The turning half of a robot joint ends in this part, which carries the gear's torque, 70 N m at peak, into the next link and also houses the front end of the motor shaft. Measured from the shoulder of the next link's 81 mm socket: twelve radial M4 screws come in at 5 mm; a 25 mm shaft ends at 2.5 mm, with a 32 × 4 seal and a 37 × 7 bearing that must end at 14.5 mm with a 1.5 mm spring under it; there too sits the gear's 60 mm ring, 6.5 mm thick, with twelve M3 clearance holes on a 54 mm circle and threads behind it for 20 mm screws. A 10 mm wire tube is pressed in on the axis, and a fixed ring of 77 mm bore surrounds the part from 10 to 13 mm. 8,000 are needed a year.

It is turned from 7075-T6, whose strength suits the many short threads, and anodised. Seats for seal, bearing and gear ring all open to the same side, so one chucking turns them true to each other.

The 80.96 mm spigot slips into the socket. Behind it the body necks to 75 mm to clear the fixed ring. The shaft ends at 2.5 mm, which leaves a 2 mm web; a small hub in front lengthens the wire tube's seat to 5 mm.

The M3 heads sink 6 mm, so a 20 mm screw passes 8.5 mm of flange and the gear's ring and still gets 5 mm of thread. At peak each carries 70/0.027/12 = 216 N sideways, which clamping friction takes. The radial M4 threads are 9 mm deep and sit midway between these screws, so the holes do not meet. A 2 mm lip round the gear's ring centres it.

CAD program (build123d, mm):

```python
"""Large output flange, as it stands in the arm's lowest joint: the socket's shoulder is at z = 98.35, the gear above it, and the part is turned 10 degrees about z."""

from dataclasses import dataclass, replace
from math import cos, hypot, radians, sin, tan
from build123d import *

SHOULDER_HEIGHT, UPPER_ARM, FOREARM = 151.85, 243.55, 213.2
WRIST_OFFSET = 131.05
WRIST_DROP = 85.35
ARM_OFFSET, ELBOW_OFFSET = 120, 93
BASE_TURN, SHOULDER_TURN, ELBOW_TURN, WRIST_1_TURN, WRIST_2_TURN, WRIST_3_TURN = 10, 24, -78.5, -40, -3, 8
SLIP = 0.04
LEAD_IN = 0.4
METRIC = {2: (0.4, 2.4, 3.8, 1.5), 2.5: (0.45, 2.9, 4.5, 2), 3: (0.5, 3.4, 5.5, 2.5), 4: (0.7, 4.5, 7, 3), 6: (1, 6.6, 10, 5)}
CIRCLIPS = {20: (19, 1.2, 2.6, 4, 2), 25: (23.9, 1.2, 3, 4.4, 2), 32: (30.3, 1.5, 3.6, 5.2, 2.5)}
FLAT_RING = 1.2
WEAR_LIP = 0.8
SEAM_GAP = 0.4
FLANGE_WEB = 2
PRELOAD_GAP = 1.5
PILOT_LIP = 2
SEAL_GAP = 0.5
SEAL_FLOOR = 1
NOSE_RELIEF = 1
HEAD_W = 8
HEAD_GAP = 0.4
PLATE_Z = 15
PLATE_T = 2
BOARD_RISE = 8
BOARD_T = 1.6
BOARD_Z = PLATE_Z + PLATE_T + BOARD_RISE
TUBE_NECK = 10
TUBE_HUB = 16
TUBE_HUB_H = 3


@dataclass(unsafe_hash=True)
class Joint:
    """One size of joint. Its axis is z, with the output below and the cap above; the port's axis is +x."""

    name: str
    r: float  # barrel
    port_r: float
    port: float  # axis to the port's shoulder
    blend: float
    nose: float  # port's axis to the flat ring of the output
    ring: float  # width of a flat ring
    rim: float  # the cap's slanted seat, at the axis
    slant: float
    top: float  # the cap's top, at the axis
    top_slant: float
    crown: float
    blister: bool
    spigot: float
    seam_m: float
    seam_l: float
    screws: int  # in a seam, and in the circular spline
    gear: int  # frame size of the strain wave gear
    gear_d: float
    gear_pcd: float
    gear_m: float
    gear_l: float
    gear_screws: int  # each goes into a rib
    spline_d: float
    spline_w: float
    spline_m: float
    spline_l: float
    rollers_d: float
    rollers_w: float
    rollers_foot: float  # from the circular spline to the outer ring
    brim: float
    shaft_d: float
    shaft_bore: float
    bearing: int
    bearing_d: float
    bearing_w: float
    seal_d: float
    seal_w: float
    preload: tuple  # of the shaft's bearings: the wave spring's width, thickness, nested turns and newtons
    stator_d: float
    stator_bore: float
    stack: float
    stack_lift: float  # over the rear seal's floor; the winding hangs round the bearing's boss
    overhang: float
    slots: int
    rotor_bore: float
    star_bore: float
    clutch_t: float
    clutch_force: float  # of the wave washer on the brake star
    encoder_d: float
    heads_at: float
    post_r: float
    cap_post: float
    heat_bridge: bool = False

    def __post_init__(self):
        self.collar_r, self.collar = self.port_r - FLAT_RING, self.ring - SEAM_GAP
        self.throat = self.spigot / 2 - 1.2
        self.end, self.face = WEAR_LIP - self.nose, -self.nose - self.ring
        self.flange_h = FLANGE_WEB + self.seal_w + PRELOAD_GAP + self.bearing_w
        self.gear_h = self.spline_w + self.rollers_w + self.brim
        self.gear_z = self.face + self.flange_h
        self.seat = self.gear_z + self.gear_h
        self.nose_d, self.pilot_z = self.gear_d + NOSE_RELIEF, self.gear_z + self.spline_w + self.rollers_foot + 0.5
        self.seal_z = self.seat + self.bearing_w + SEAL_GAP
        self.seal_top = self.seal_z + self.seal_w
        self.stack_z = self.seal_top + SEAL_FLOOR + self.stack_lift
        self.deck = self.stack_z + self.stack
        self.pitch_d = round(self.gear * 2.54, 1)
        self.spline_pcd = self.spline_d - 2 * self.spline_m
        self.spline_sunk = self.flange_h + self.spline_w + 2 * self.spline_m - 1 - self.spline_l
        self.race_z = self.spline_w + (self.rollers_foot + self.rollers_w) / 2
        self.generator_bore, self.hub_bore = self.shaft_d + 2.5, self.shaft_d - 0.5
        self.pin_r, self.board_r = self.stator_d / 2 + 4, self.r - 3.7
        self.groove, self.clip_t = CIRCLIPS[self.star_bore][:2]
        self.encoder_bore = self.star_bore - 1
        self.head_r = self.encoder_d / 2 + HEAD_GAP + HEAD_W / 2
        self.boss_z = self.deck + BOARD_Z + BOARD_T + self.cap_post


LARGE = Joint(
    "Large", r=45.5, port_r=44.5, port=54.5, blend=8.5, nose=55.5, ring=10, rim=28.5, slant=24, top=57, top_slant=3, crown=14, blister=False,
    spigot=81, seam_m=4, seam_l=10, screws=12, gear=17, gear_d=80, gear_pcd=74, gear_m=3, gear_l=25, gear_screws=12,
    spline_d=60, spline_w=6.5, spline_m=3, spline_l=20, rollers_d=65, rollers_w=16, rollers_foot=1, brim=3,
    shaft_d=25, shaft_bore=16, bearing=6805, bearing_d=37, bearing_w=7, seal_d=32, seal_w=4, preload=(2.2, 0.5, 2, 120),
    stator_d=60, stator_bore=43, stack=16, stack_lift=1, overhang=4.5, slots=18, rotor_bore=33,
    star_bore=32, clutch_t=0.6, clutch_force=150, encoder_d=40, heads_at=210, post_r=37, cap_post=15, heat_bridge=True)
MEDIUM = Joint(
    "Medium", r=38, port_r=37, port=45, blend=6, nose=43.5, ring=7, rim=23, slant=20, top=60, top_slant=0, crown=10, blister=True,
    spigot=66, seam_m=3, seam_l=8, screws=12, gear=17, gear_d=70, gear_pcd=65, gear_m=2.5, gear_l=16, gear_screws=12,
    spline_d=58, spline_w=6.5, spline_m=3, spline_l=20, rollers_d=55, rollers_w=16, rollers_foot=9, brim=2,
    shaft_d=17, shaft_bore=12.5, bearing=6803, bearing_d=26, bearing_w=5, seal_d=23, seal_w=3, preload=(1.6, 0.35, 3, 100),
    stator_d=50, stator_bore=35, stack=14, stack_lift=1, overhang=4, slots=18, rotor_bore=26,
    star_bore=25, clutch_t=0.45, clutch_force=100, encoder_d=33, heads_at=240, post_r=30.5, cap_post=12)
SMALL = Joint(
    "Small", r=32.5, port_r=31.8, port=37.35, blend=4.5, nose=41, ring=7, rim=23.5, slant=20, top=51, top_slant=0, crown=10, blister=True,
    spigot=56, seam_m=3, seam_l=8, screws=6, gear=11, gear_d=58, gear_pcd=52, gear_m=2.5, gear_l=16, gear_screws=6,
    spline_d=40, spline_w=5, spline_m=2.5, spline_l=16, rollers_d=45, rollers_w=11, rollers_foot=1, brim=2,
    shaft_d=15, shaft_bore=12, bearing=6802, bearing_d=24, bearing_w=5, seal_d=21, seal_w=3, preload=(1.6, 0.3, 2, 50),
    stator_d=40, stator_bore=25.5, stack=12, stack_lift=2, overhang=4, slots=12, rotor_bore=17,
    star_bore=20, clutch_t=0.3, clutch_force=50, encoder_d=26, heads_at=240, post_r=25, cap_post=12)
LONG_PORT = replace(SMALL, port=WRIST_OFFSET - ARM_OFFSET + ELBOW_OFFSET + SMALL.face)  # wrist 2
JOINTS = (LARGE, LARGE, MEDIUM, SMALL, LONG_PORT, SMALL)
MOUNT_T = 6
COUNTER_TOP = 6  # how far the plate's screws reach into the counter
BASE_H = SHOULDER_HEIGHT + LARGE.face
BEND_R = ELBOW_OFFSET + MEDIUM.face


def slope(angle):
    return tan(radians(angle))


def polar(r, angle):
    return r * cos(radians(angle)), r * sin(radians(angle))


def frame(origin, x, z):
    return Location(Plane(origin, x_dir=x, z_dir=z))


def spaced(count, start=0):
    return [start + 360 * k / count for k in range(count)]


def circle(r, angles, z=0, down=False):
    """Places on a bolt circle; their z looks up, or down."""
    return [Pos(*polar(r, a), z) * Rot(180 * down, 0, 0) for a in angles]


def chamfered(points):
    """The corners of an outline; a point's third figure breaks that corner by so much."""
    corners = []
    for before, point, after in zip(points[-1:] + points[:-1], points, points[1:] + points[:1]):
        for x, y, *_ in (before, after) if len(point) > 2 else ():
            share = point[2] / hypot(x - point[0], y - point[1])
            corners.append((point[0] + share * (x - point[0]), point[1] + share * (y - point[1])))
        if len(point) == 2:
            corners.append(point)
    return corners


def section(points):
    """A half section of (radius, z) points, to revolve about z."""
    with BuildSketch(Plane.XZ) as sketch:
        Polygon(*chamfered(points), align=None)
    return sketch.sketch


@dataclass
class Holes:
    """Like holes, each going in along -z of its place. Depths are those of the full diameter."""

    places: list
    d: float
    depth: float
    tap: float = 0
    pitch: float = 0
    tap_depth: float = 0
    sink: float = 0
    reamed: bool = False

    def cut(self):
        r, mouth = self.d / 2, max(self.d, self.tap) / 2
        wall = [(self.sink / 2 + 0.3, 1), (self.sink / 2 + 0.3, 0.3), (mouth, mouth - self.sink / 2)] if self.sink else [(mouth, 1)]
        thread = [(mouth, -self.tap_depth), (r, -self.tap_depth)] if self.tap else []
        with BuildPart(mode=Mode.PRIVATE) as tool:
            revolve(section([(0, 1), *wall, *thread, (r, -self.depth), (0, -self.depth - r * slope(31))]), Axis.Z)
        add([place * tool.part for place in self.places], mode=Mode.SUBTRACT)


def tapped(places, m, depth, pitch=None):
    pitch = pitch or METRIC[m][0]
    return Holes(places, round(m - pitch, 2), depth + 3 * pitch, m, pitch, depth)


def seam_places(j, r, seam=Location()):
    return [seam * Rot(0, 0, a) * Pos(r, 0, j.ring / 2) * Rot(0, 90, 0) for a in spaced(j.screws, 180 / j.screws)]


def spigot_holes(j, seam=Location()):
    return tapped(seam_places(j, j.spigot / 2, seam), j.seam_m, j.seam_l - 1)


def port_seam(distance):
    return frame((distance, 0, 0), (0, 1, 0), (1, 0, 0))


def output_flange_outline(j):
    spigot, lip, seal_top = (j.spigot - SLIP) / 2, j.flange_h + PILOT_LIP, FLANGE_WEB + j.seal_w
    neck = max(j.spigot / 2 - 3, j.spline_d / 2 + 2)
    return [(TUBE_NECK / 2, -TUBE_HUB_H), (TUBE_HUB / 2, -TUBE_HUB_H, LEAD_IN), (TUBE_HUB / 2, 0), (spigot, 0, LEAD_IN), (spigot, j.collar), (neck, j.collar),
            (neck, lip, LEAD_IN), (j.spline_d / 2, lip, LEAD_IN), (j.spline_d / 2, j.flange_h), (j.bearing_d / 2, j.flange_h, LEAD_IN),
            (j.bearing_d / 2, seal_top), (j.seal_d / 2, seal_top, 0.3), (j.seal_d / 2, FLANGE_WEB), (TUBE_NECK / 2, FLANGE_WEB, 0.2)]


def spline_places(j, z):
    return circle(j.spline_pcd / 2, spaced(j.screws), z, down=True)


def make_output_flange(j):
    with BuildPart() as flange:
        revolve(section(output_flange_outline(j)), Axis.Z)
        with Locations(*spline_places(j, 0)):
            CounterBoreHole(METRIC[j.spline_m][1] / 2, j.spline_m, j.spline_sunk, j.flange_h)
        spigot_holes(j).cut()
    return flange.part


X = Vector(1, 0, 0)
Z = Vector(0, 0, 1)
ORIGIN = Vector()
FOOT = Pos(0, 0, COUNTER_TOP + MOUNT_T) * Rot(0, 0, BASE_TURN)
LINK_1 = Pos(0, 0, COUNTER_TOP + MOUNT_T + SHOULDER_HEIGHT)
LINK_2 = LINK_1 * Pos(ARM_OFFSET, 0, 0) * Rot(SHOULDER_TURN, 0, 0)
LINK_3 = LINK_2 * Pos(-ELBOW_OFFSET, 0, UPPER_ARM) * Rot(ELBOW_TURN, 0, 0)
LINK_4 = LINK_3 * Pos(WRIST_OFFSET - ARM_OFFSET + ELBOW_OFFSET, 0, FOREARM) * Rot(WRIST_1_TURN, 0, 0)
LINK_5 = LINK_4 * Pos(0, 0, WRIST_DROP) * Rot(0, 0, WRIST_2_TURN)
LINK_6 = LINK_5 * Rot(WRIST_3_TURN, 0, 0)
TOOL = LINK_6 * frame((-SMALL.face, 0, 0), Z, X)
HOUSINGS = [LINK_1, LINK_2 * frame(ORIGIN, Z, X), LINK_2 * frame(Z * UPPER_ARM, -Z, X),
            LINK_3 * frame(Z * FOREARM, -Z, -X), LINK_4 * frame(ORIGIN, -X, -Z), LINK_5 * frame(ORIGIN, -Z, -X)]
PORTS = [place * port_seam(j.port) for place, j in zip(HOUSINGS, JOINTS)]
OUTPUTS = [FOOT * Pos(0, 0, BASE_H), PORTS[0], LINK_3 * port_seam(BEND_R), PORTS[4], PORTS[5], TOOL * Rot(180, 0, 0)]


def copies(piece, places):
    return [place * piece for place in places]


def fixed(size, make, *places, on=HOUSINGS):
    """A piece's copies in all joints of one size, placed from the housing."""
    return copies(make(size), [joint * place for joint, j in zip(on, JOINTS) if j.name == size.name for place in places or [Location()]])


result = [*fixed(LARGE, make_output_flange, *(), on=OUTPUTS)][0]
```
